- Side wall of a box-shaped vacuum chamber, with the pump's port.
- Datum: the middle of its inner face, which closes a room 260 from front to back and 396 high (mm). Floor, roof and two door frames join its edges gas-tight.
- Three tubes pass through and end flush with the inner face. Pump port: 127 outside, 57 above the middle. Roughing line: 20 outside, 85 to the back, 89 below. Gauge: 28 outside, 40 to the front, 144 above.
- A liner inside hangs on four M4 screws that reach 6 into the wall: 70 to the front and 110 to the back, 99 below and 131 above.
- Inside 5e-5 Pa, outside air at 0.1 MPa. A gate valve and a pump hang from the port and bend it with an estimated 30 N m at its flange, 119 out from the inner face.
- The door frames' edges lie 40 outside the inner face.
- 30 a year.

Air presses on a flat plate of 260 x 396, so bending sets its thickness. With clamped edges, 12 mm see about 0.45 x 0.1 MPa x 260² / 12² = 21 MPa. Even three times that at the port's rim, 63 MPa, stays far below the 205 that 304 bears, which leaves room for the hanging pump.

304 suits high vacuum and TIG welding. The plate is laser-cut and faced on both sides. Inner face, port holes and edges are then milled in one clamping, so that the ports stand square to the room and the edges fit their neighbours.

The program cuts each port hole 0.1 wider than its tube's largest measured diameter, which is an input of its own. The nominal size plus 0.1 would be too tight for stock tube: at 127 it can be 0.4 over, and would then be 0.3 too big for its hole. The nominal sizes only stand in until the tubes are measured: before a wall is milled, the measured sizes of its own three tubes must be entered. The tube then slides in and is welded flush at the inner face, so no gap behind the weld opens to the vacuum.

The liner's four M4 threads are blind and 7.5 deep. Under the drill's point 2.5 of wall remain, so no screw hole can leak.

CAD program (CadQuery, mm):

```python
"""Left wall. Its outer face lies on z = 0, its inner face on z = 12; x points to the back, y up."""

import cadquery as cq

SIDES = (-1, 1)
G_EIGHTH, G_QUARTER = 9.73, 13.16  # ISO 228 pipe threads
PITCH = {3: 0.5, 4: 0.7, 5: 0.8, 6: 1, 8: 1.25, 10: 1.5, 12: 1.75, 16: 2, 20: 1.5, G_EIGHTH: 0.907, G_QUARTER: 1.337}
TAP_DRILL = {3: 2.5, 4: 3.3, 5: 4.2, 6: 5, 8: 6.8, 10: 8.5, 12: 10.2, 16: 14, 20: 18.5, G_EIGHTH: 8.8, G_QUARTER: 11.8}
DRILL_POINT = 0.18  # of the diameter, at 140 degrees
CY = 110
CZ = 974
INSIDE, WALL = 260, 12
FLANGE_H = 420
LINER_MID = (20, 16)
LINER_HOLES = (180, 230)
WALL_THREAD = 7.5
KF = {16: (30, 17.2, 20, 16), 25: (40, 26.2, 28, 24), 40: (55, 41.2, 44, 38)}
PUMP_Z = 1031
PORT_D = 127
ROUGH_Y = 195
ROUGH_Z = 885
ION_Y = 70
ION_Z = 1118


def grid(w, h, x=0, y=0):
    return [(x + a * w / 2, y + b * h / 2) for a in SIDES for b in SIDES]


def tap_profile(d, depth):
    """A blind thread, drilled two pitches deeper."""
    r, end = TAP_DRILL[d] / 2, depth + 2 * PITCH[d]
    return [(0, 0), (d / 2, 0), (d / 2, depth), (r, depth), (r, end), (0, end + 2 * DRILL_POINT * r)]


LINER_SCREWS = grid(*LINER_HOLES, *LINER_MID)
# Each tube's largest measured diameter, to be entered before the wall is milled; until then the nominal size stands in
PORT_TUBE, STUB_TUBE, ELBOW_TUBE = PORT_D, KF[16][2], KF[25][2]
PORT_HOLE, STUB_HOLE, ELBOW_HOLE = (d + 0.1 for d in (PORT_TUBE, STUB_TUBE, ELBOW_TUBE))  # the tubes slide in for welding

wall = (
    cq.Workplane("XY")
    .box(INSIDE, FLANGE_H - 2 * WALL, WALL, centered=(True, True, False))
    .faces(">Z")
    .workplane(origin=(0, 0, WALL))
    .pushPoints([(0, PUMP_Z - CZ)])
    .hole(PORT_HOLE)
    .pushPoints([(ROUGH_Y - CY, ROUGH_Z - CZ)])
    .hole(STUB_HOLE)
    .pushPoints([(ION_Y - CY, ION_Z - CZ)])
    .hole(ELBOW_HOLE)
)

tap = (
    cq.Workplane("XZ")
    .polyline([(r, WALL - z) for r, z in tap_profile(4, WALL_THREAD)])
    .close()
    .revolve(360, (0, 0, 0), (0, 1, 0))
)
for x, y in LINER_SCREWS:
    wall = wall.cut(tap.translate((x, y, 0)))

result = wall
```
